This part closes a servo's gear train and hangs the servo in its mount. Origin: middle of the underside, x toward the lead.

It meets a 40 × 20 mm case at z 23.8 and holds down a 38.3 × 18.3 mm deck, top at z 24.6. It carries, round the outgoing shaft, a 13 × 3.5 mm bearing at x 9.9, z 35.8 to 39.3 (480 N), and 4.5 mm bushes at x −9.8 and −0.8, z 35.7 to 38.6. A 14.4 mm wheel turns at x −0.8, z 33.0 to 35.5.

The output's lug (radius 8.5 mm, 26° wide, z 32.6 to 35.5) must stop at ±97° from +x against 3.98 N·m. The mount plate touches at z 30: opening 41 × 21 mm, 4.3 mm grommets on 48.6 × 10 mm, slipped in endways.

Screws: four 2 mm from below at (±17.6, ±7.6), tips at z 31.7; two M1.6 × 18 from above at (3.4, ±7.9). Yearly: 50,000.

Bearing seat, bush seats, stops and tabs have to sit true to each other, so they are one moulding, in PA6-GF50 for stiffness and for the strength of the stops. Walls are 1.2 mm.

The shoulder lies at z 38.3. Bearing and bushes end above that, so a dome rises round the bearing and a raised platform covers the bushes. The bearing is 0.03 mm tight in its seat.

Two posts hang from the roof and stop the lug. They join the side walls and run on round the M1.6 screws, 0.25 mm clear of the wheel. Contact is 1.95 × 2.65 mm, so a stall presses it with 529 / 5.2 = 102 MPa. PA6-GF30 would be stiff enough, but that is about its limit when moist: the stop would have no margin, and in a warm servo, where the plastic is weaker, a stall could crush it. The contact can't grow: the bearing has to pass inside the posts, and the side walls bound the lug. So the plastic is PA6-GF50, which bears about 150 MPa when moist at room temperature, 1.5 times the load, and about 120 MPa at 80 °C, still 1.2 times. It makes the cover about 0.9 g heavier.

Six ribs press on the deck, and the rim grips its edge by 0.02 mm. The 2 mm screws form about 6.5 mm of thread in the corner bosses. Tabs are 2.4 mm thick with a gusset each. Below them the end walls draft the other way, so that the core can rise under the tabs.

CAD program (FreeCAD, mm):

```python
"""Top cover, moulded in PA6-GF50: the stop posts need its strength."""

import math
import FreeCAD as App
import Part
from FreeCAD import Vector

LENGTH, WIDTH, CORNER_R = 40, 20, 1.2
CASE_TOP = 23.8
DRAFT = 0.7
RIM, REBATE, REBATE_R = 0.8, 1.2, 1.5  # the case's rebate, which locates the deck
SLIP = 0.05  # a side, for a moulding in its rebate
NIP = 0.02  # the top cover grips the deck's edge and face by so much
CHANNEL_D = 2.3
OUTPUT_X = 9.9
CENTRE_X = OUTPUT_X - 10.7
MOTOR_X = CENTRE_X - 9
SHOULDER_Z, EDGE_R = 38.3, 0.4
COVER_WALL = 1.2
TAB_Z, TAB_T, TAB_SPAN, TAB_W, TAB_R, TAB_EDGE_R, TAB_ROOT_R = 30, 2.4, 54.5, 19.2, 0.5, 0.25, 0.8
MOUNT_X, MOUNT_Y, MOUNT_D, MOUNT_SLOT = 48.6, 10, 4.3, 2.8  # standard-size servo mount
RIB_W, RIB_L, RIB_H, RIB_R = 1.7, 4.4, 2.3, 0.8
PLATFORM_X, PLATFORM_END, PLATFORM_W, PLATFORM_Z, PLATFORM_R, PLATFORM_LEAN = -17.2, 5.4, 16.6, 39.5, 1.5, 12
FRAME_END, FRAME_Z, FRAME_SLOPE = -4.3, 39.9, 0.4
LABEL_X = -10.5
LABEL_L = 10.4
LABEL_W = 13.8
LABEL_R = 0.9
LABEL_Z = 39.7
LABEL_GAP = 0.2
PAD_D, PAD_Z = 5.4, 40.3
DOME_D, DOME_TOP_D, DOME_Z, DOME_R = 17.4, 14, 40, 2.2
STEP_D, STEP_Z, BOSS_D, BOSS_Z, STEP_R = 13.4, 40.55, 11.7, 41.1, 0.3
SHAFT_HOLE_D = 6.2
TOP_SCREW_X, TOP_SCREW_Y, TOP_SCREW_HOLE, TOP_SCREW_NOTCH = 3.4, 7.9, 1.9, 3.6
CORING_X, CORING_W = -15.6, 13.4
HUB_D, CORNER_BOSS_D = 7, 3.8
SEAT_BOSS_D, SEAT_BOSS_Z = 15.4, 36.6  # round the upper bearing
POST_X, POST_CLEAR = 1, 0.25  # the posts that the output's lug meets run on round the top screws
CLAMP_X, CLAMP_Y, CLAMP_W = (-5.3, 5.2, 15.6), 8.1, 1.2  # ribs inside the side walls that hold the deck down, the last one with its corner boss
LEAD_IN, INSIDE_R = 0.3, 0.3
CASE_SCREW_X = 17.6
CASE_SCREW_Y = 7.6
CASE_PILOT_D = 1.7
CASE_PILOT_Z = 36.5
WHEEL_3 = dict(module=0.4, teeth=35, shift=-0.45, tip=14.4)
PRESS = 0.03
BREAK = 0.1
DECK_Z, DECK_T = CASE_TOP - REBATE, 2
DECK_TOP = DECK_Z + DECK_T
DECK_L, DECK_W = LENGTH - 2 * (RIM + SLIP), WIDTH - 2 * (RIM + SLIP)
WHEEL_CLEAR = 0.25
END_PLAY = 0.1
FACE_GAP = 0.4
PROUD = 0.1  # a stub stands out of its wheel, and bears the thrust
BUSH_D = 4.5
COVER_BUSH_L = 2.9
BUSH_OUT = 0.1
WHEEL_1_T, WHEEL_2_T, WHEEL_3_T, OUTPUT_T = 1.2, 1.5, 2.5, 4.3
GEAR_1_Z = DECK_TOP + END_PLAY
WHEEL_2_Z = GEAR_1_Z + PROUD + WHEEL_1_T + FACE_GAP
GEAR_3_Z = WHEEL_2_Z + WHEEL_2_T + FACE_GAP
OUTPUT_TOP = GEAR_3_Z + OUTPUT_T
WHEEL_3_Z = OUTPUT_TOP + FACE_GAP
COVER_BUSH_Z = WHEEL_3_Z + WHEEL_3_T + PROUD + END_PLAY
BEARING, RING_T = (6, 13, 3.5), 0.9  # 686, open
UPPER_BEARING_Z = 35.8
STOP_ANGLE = 97
LUG_ANGLE = 26
LEAN = math.tan(math.radians(DRAFT))
CORNERS = [(sx * CASE_SCREW_X, sy * CASE_SCREW_Y) for sx in (-1, 1) for sy in (-1, 1)]
TOP_SCREWS = [(TOP_SCREW_X, sy * TOP_SCREW_Y) for sy in (-1, 1)]


def polar(r, angle):
    return r * math.cos(angle), r * math.sin(angle)


def bend(x, y, r, first, last):
    """Start, middle and end of an arc about (x, y)."""
    points = [polar(r, angle) for angle in (first, (first + last) / 2, last)]
    return [(x + px, y + py) for px, py in points]


def outline(arcs, z, x=0, y=0):
    """Closed wire about (x, y): the arcs of its first quarter, their mirror images and the lines between."""
    back = [arc[::-1] for arc in reversed(arcs)]
    loop = []
    for sx, sy, quarter in ((1, 1, arcs), (-1, 1, back), (-1, -1, arcs), (1, -1, back)):
        loop += [[Vector(x + sx * px, y + sy * py, z) for px, py in arc] for arc in quarter]
    edges = []
    for last, arc in zip(loop[-1:] + loop[:-1], loop):
        if last[2].distanceToPoint(arc[0]) > 1e-6:
            edges.append(Part.makeLine(last[2], arc[0]))
        edges.append(Part.Arc(*arc).toShape())
    return Part.Wire(edges)


def block(length, width, r, z, height, taper=0, x=0, y=0):
    """Upright block with rounded corners, which narrows upwards by its taper."""
    def plan(inset, level):
        corner = bend(length / 2 - r, width / 2 - r, r - inset, 0, math.pi / 2)
        return outline([corner], level, x, y)

    if not taper:
        return Part.Face(plan(0, z)).extrude(Vector(0, 0, height))
    inset = height * math.tan(math.radians(taper))
    return Part.makeLoft([plan(0, z), plan(inset, z + height)], True, True)


def centred_box(length, width, height, z):
    return Part.makeBox(length, width, height, Vector(-length / 2, -width / 2, z))


def edges_at(shape, z):
    return [e for e in shape.Edges if abs(e.CenterOfMass.z - z) < 0.001]


def section(points, x=0):
    """Half section (radius, z) about the upright axis at x, to be revolved."""
    corners = [Vector(x + r, 0, z) for r, z in points]
    return Part.Face(Part.makePolygon(corners + corners[:1]))


def across(points):
    """Prism of an (x, z) profile over more than the whole width."""
    return section(points).translated(Vector(0, -WIDTH, 0)).extrude(Vector(0, 2 * WIDTH, 0))


def upright(x):
    return Vector(x, 0, 0), Vector(0, 0, 1)


def bush_seat(floor, mouth):
    """Half section of a bush's pocket with its lead-in."""
    r = (BUSH_D - PRESS) / 2
    return [(0, floor), (r, floor), (r, mouth + math.copysign(2 * BREAK, floor - mouth)), (r + 2 * BREAK, mouth), (0, mouth)]


def inside(z, inset):
    """Plan of the room between the walls and the corner bosses."""
    boss_r = CORNER_BOSS_D / 2
    reach = boss_r + INSIDE_R
    turn = math.acos((LENGTH / 2 - COVER_WALL - INSIDE_R - CASE_SCREW_X) / reach)
    x1, y1 = polar(reach, -turn)
    x2, y2 = polar(reach, math.pi / 2 + turn)
    return outline([
        bend(CASE_SCREW_X + x1, CASE_SCREW_Y + y1, INSIDE_R - inset, 0, math.pi - turn),
        bend(CASE_SCREW_X, CASE_SCREW_Y, boss_r + inset, -turn, turn - 3 * math.pi / 2),
        bend(CASE_SCREW_X + x2, CASE_SCREW_Y + y2, INSIDE_R - inset, turn - math.pi / 2, math.pi / 2),
    ], z)


def tab_plan():
    """Plan of the tabs with their open mounting holes."""
    x, y, end = MOUNT_X / 2, MOUNT_Y / 2, TAB_SPAN / 2 - TAB_R
    side = MOUNT_SLOT / 2 + TAB_R
    reach = MOUNT_D / 2 + TAB_R
    turn = math.asin(side / reach)
    neck = x + reach * math.cos(turn)
    return outline([
        bend(end, y - side, TAB_R, 0, math.pi / 2),
        bend(neck, y - side, TAB_R, math.pi / 2, math.pi - turn),
        bend(x, y, MOUNT_D / 2, -turn, turn - 2 * math.pi),
        bend(neck, y + side, TAB_R, turn - math.pi, -math.pi / 2),
        bend(end, y + side, TAB_R, -math.pi / 2, 0),
        bend(end, TAB_W / 2 - TAB_R, TAB_R, 0, math.pi / 2),
    ], TAB_Z)


def stop_posts(top):
    """The two buttresses between the third wheel and the ends of the lug's travel."""
    z = OUTPUT_TOP + WHEEL_CLEAR
    far_x, far_y = polar(WIDTH, math.radians(STOP_ANGLE + LUG_ANGLE / 2))
    plan = [Vector(POST_X, 0, z), Vector(OUTPUT_X, 0, z), Vector(OUTPUT_X + far_x, far_y, z), Vector(POST_X, far_y, z)]
    post = Part.Face(Part.makePolygon(plan + plan[:1])).extrude(Vector(0, 0, top - z))
    post = post.cut(Part.makeCylinder(BEARING[1] / 2 + SLIP, top - z, Vector(OUTPUT_X, 0, z)))
    post = post.cut(Part.makeCylinder(WHEEL_3["tip"] / 2 + POST_CLEAR, top - z, Vector(CENTRE_X, 0, z)))
    return [post, post.mirror(Vector(0, 0, 0), Vector(0, 1, 0))]


def make_ribs():
    """The gusset on each tab, with its rounded back."""
    foot, tab_top = LENGTH / 2 - COVER_WALL / 2, TAB_Z + TAB_T
    slope = math.atan2(RIB_H, RIB_L)
    rib = Part.makeBox(2 * RIB_L, RIB_W, 2 * RIB_L, Vector(-2 * RIB_L, -RIB_W / 2, -2 * RIB_L))
    rib = rib.makeFillet(RIB_R, [e for e in edges_at(rib, 0) if abs(e.CenterOfMass.y) > RIB_W / 4])
    rib.rotate(Vector(0, 0, 0), Vector(0, 1, 0), math.degrees(slope))
    rib.translate(Vector(LENGTH / 2 + RIB_L, 0, tab_top))
    rib = rib.common(Part.makeBox(3 * RIB_L, 2 * RIB_W, 3 * RIB_L, Vector(foot, -RIB_W, tab_top)))
    return [rib, rib.mirror(Vector(0, 0, 0), Vector(1, 0, 0))]


height, roof_z, tab_top = SHOULDER_Z - CASE_TOP, SHOULDER_Z - COVER_WALL, TAB_Z + TAB_T
under_tab, ledge_z = (TAB_Z - CASE_TOP) * LEAN, DECK_TOP - NIP
seat_r, seat_top = (BEARING[1] - PRESS) / 2, UPPER_BEARING_Z + BEARING[2]

room = Part.makeLoft([inside(ledge_z, 0), inside(roof_z, (roof_z - ledge_z) * LEAN)], True, True)
for x in CLAMP_X:
    for sy in (-1, 1):
        room = room.cut(block(CLAMP_W, 2 + CLAMP_W, CLAMP_W / 2, ledge_z, roof_z - ledge_z, -DRAFT, x, sy * (CLAMP_Y + 1)))
room = room.removeSplitter()
room = room.fuse(block(DECK_L - NIP, DECK_W - NIP, REBATE_R, CASE_TOP, ledge_z - CASE_TOP)).removeSplitter()
room = room.fuse(block(DECK_L - NIP + 4 * BREAK, DECK_W - NIP + 4 * BREAK, REBATE_R + 2 * BREAK, CASE_TOP, 2 * BREAK, 45)).removeSplitter()
room = room.fuse(block(CENTRE_X - CORING_X, CORING_W, 1, roof_z, PLATFORM_Z - SHOULDER_Z, PLATFORM_LEAN, (CORING_X + CENTRE_X) / 2)).removeSplitter()
# The hubs for the bushes, the bearing's boss and the stop posts hang from the roof
for x in (MOTOR_X, CENTRE_X):
    room = room.cut(Part.makeCone(HUB_D / 2, HUB_D / 2 + COVER_BUSH_L * LEAN, COVER_BUSH_L, Vector(x, 0, COVER_BUSH_Z + BUSH_OUT)))
room = room.cut(Part.makeCylinder(SEAT_BOSS_D / 2, BEARING[2], Vector(OUTPUT_X, 0, SEAT_BOSS_Z)))
for post in stop_posts(roof_z):
    room = room.cut(post)
room = room.removeSplitter()

platform = block(PLATFORM_END - PLATFORM_X, PLATFORM_W, PLATFORM_R, SHOULDER_Z, FRAME_Z - SHOULDER_Z, PLATFORM_LEAN, (PLATFORM_X + PLATFORM_END) / 2)
# down from the label's table
step = across([(FRAME_END - FRAME_SLOPE, FRAME_Z), (FRAME_END, PLATFORM_Z), (LENGTH, PLATFORM_Z), (LENGTH, BOSS_Z), (PLATFORM_X, BOSS_Z), (PLATFORM_X, FRAME_Z)])
step = step.makeFillet(EDGE_R + BREAK, [e for e in step.Edges if FRAME_END - 2 * FRAME_SLOPE < e.CenterOfMass.x < 0 and abs(e.CenterOfMass.y) < 1])
platform = platform.cut(step).removeSplitter()
platform = platform.makeFillet(EDGE_R, [min(edges_at(platform, FRAME_Z), key=lambda e: e.CenterOfMass.x)])  # runs all round
pad_h = PAD_Z - PLATFORM_Z
platform = platform.fuse(Part.makeCone(PAD_D / 2, PAD_D / 2 - pad_h * LEAN, pad_h, Vector(CENTRE_X, 0, PLATFORM_Z))).removeSplitter()
platform = platform.makeFillet(STEP_R, [e for e in platform.Edges if len(e.Vertexes) == 1 and type(e.Curve) is Part.Circle])
platform = platform.cut(block(LABEL_L + 2 * LABEL_GAP, LABEL_W + 2 * LABEL_GAP, LABEL_R + LABEL_GAP, LABEL_Z, FRAME_Z - LABEL_Z, x=LABEL_X))

dome_top, dome_foot = Vector(OUTPUT_X + DOME_TOP_D / 2, 0, DOME_Z), Vector(OUTPUT_X + DOME_D / 2, 0, SHOULDER_Z)
chord = dome_foot - dome_top
sagitta = DOME_R - math.sqrt(DOME_R ** 2 - (chord.Length / 2) ** 2)
dome_mid = (dome_top + dome_foot) * 0.5 + Vector(-chord.z, 0, chord.x) * (sagitta / chord.Length)
boss_line = [(DOME_D / 2, SHOULDER_Z), (0, SHOULDER_Z), (0, BOSS_Z), (BOSS_D / 2, BOSS_Z), (BOSS_D / 2, STEP_Z),
             (STEP_D / 2, STEP_Z), (STEP_D / 2, DOME_Z), (DOME_TOP_D / 2, DOME_Z)]
boss_edges = Part.makePolygon([Vector(OUTPUT_X + r, 0, z) for r, z in boss_line]).Edges
boss = Part.Face(Part.Wire([Part.Arc(dome_top, dome_mid, dome_foot).toShape()] + boss_edges)).revolve(*upright(OUTPUT_X), 360)
boss = boss.makeFillet(TAB_EDGE_R, [e for d, z in ((BOSS_D, BOSS_Z), (STEP_D, STEP_Z), (STEP_D, DOME_Z)) for e in edges_at(boss, z)
                                    if type(e.Curve) is Part.Circle and abs(e.Curve.Radius - d / 2) < 0.001])
platform = platform.fuse(boss).removeSplitter()
notch_h = BOSS_Z - SHOULDER_Z
for x, y in TOP_SCREWS:
    platform = platform.cut(Part.makeCone(TOP_SCREW_NOTCH / 2, TOP_SCREW_NOTCH / 2 + notch_h * math.tan(math.radians(PLATFORM_LEAN)), notch_h, Vector(x, y, SHOULDER_Z)))
platform = platform.removeSplitter()

shell = block(LENGTH + 2 * under_tab, WIDTH, CORNER_R, CASE_TOP, height, DRAFT)
shell = shell.makeFillet(EDGE_R, edges_at(shell, SHOULDER_Z))

# the tabs' roots
blend = shell.fuse(centred_box(LENGTH + 4 * TAB_ROOT_R, WIDTH + 4 * TAB_ROOT_R, TAB_T, TAB_Z)).removeSplitter()
blend = blend.makeFillet(TAB_ROOT_R, [e for e in edges_at(blend, tab_top) if abs(e.CenterOfMass.x) < LENGTH / 2 and abs(e.CenterOfMass.y) < WIDTH / 2])
blend = blend.common(centred_box(LENGTH + 3 * TAB_ROOT_R, TAB_W - 2 * TAB_EDGE_R, TAB_T, tab_top - TAB_EDGE_R))

tabs = Part.Face(tab_plan()).extrude(Vector(0, 0, TAB_T))
tabs = tabs.makeFillet(TAB_EDGE_R, edges_at(tabs, tab_top))

# under the tabs the end walls draw the other way
wedge = across([(LENGTH / 2 - under_tab, CASE_TOP), (LENGTH, CASE_TOP), (LENGTH, TAB_Z), (LENGTH / 2, TAB_Z)])
cover = shell.cut(wedge).cut(wedge.mirror(Vector(0, 0, 0), Vector(1, 0, 0))).removeSplitter()
for part in [tabs, blend, platform] + make_ribs():
    cover = cover.fuse(part).removeSplitter()
cover = cover.cut(room).removeSplitter()
# Bearing seat with a relief over the inner ring
seat = section([(0, SEAT_BOSS_Z), (seat_r + LEAD_IN, SEAT_BOSS_Z), (seat_r, SEAT_BOSS_Z + LEAD_IN), (seat_r, seat_top), (seat_r - RING_T, seat_top),
                (seat_r - RING_T - LEAD_IN, seat_top + LEAD_IN), (SHAFT_HOLE_D / 2, seat_top + LEAD_IN), (SHAFT_HOLE_D / 2, BOSS_Z), (0, BOSS_Z)], OUTPUT_X)
cover = cover.cut(seat.revolve(*upright(OUTPUT_X), 360))
for x in (MOTOR_X, CENTRE_X):
    pocket = section(bush_seat(COVER_BUSH_Z + COVER_BUSH_L, COVER_BUSH_Z + BUSH_OUT), x)
    cover = cover.cut(pocket.revolve(*upright(x), 360))
screw_r, screw_h = TOP_SCREW_HOLE / 2 - LEAN, SHOULDER_Z - ledge_z
for x, y in TOP_SCREWS:
    cover = cover.cut(Part.makeCone(screw_r + screw_h * LEAN, screw_r, screw_h, Vector(x, y, ledge_z)))
for x, y in CORNERS:  # pilots for the case screws
    cover = cover.cut(Part.makeCone(CASE_PILOT_D / 2, CASE_PILOT_D / 2 - (CASE_PILOT_Z - ledge_z) * LEAN, CASE_PILOT_Z - ledge_z, Vector(x, y, ledge_z)))
    cover = cover.cut(Part.makeCone(CHANNEL_D / 2, CASE_PILOT_D / 2 - BREAK, 1, Vector(x, y, ledge_z)))

result = cover.removeSplitter()
Part.show(result)
```
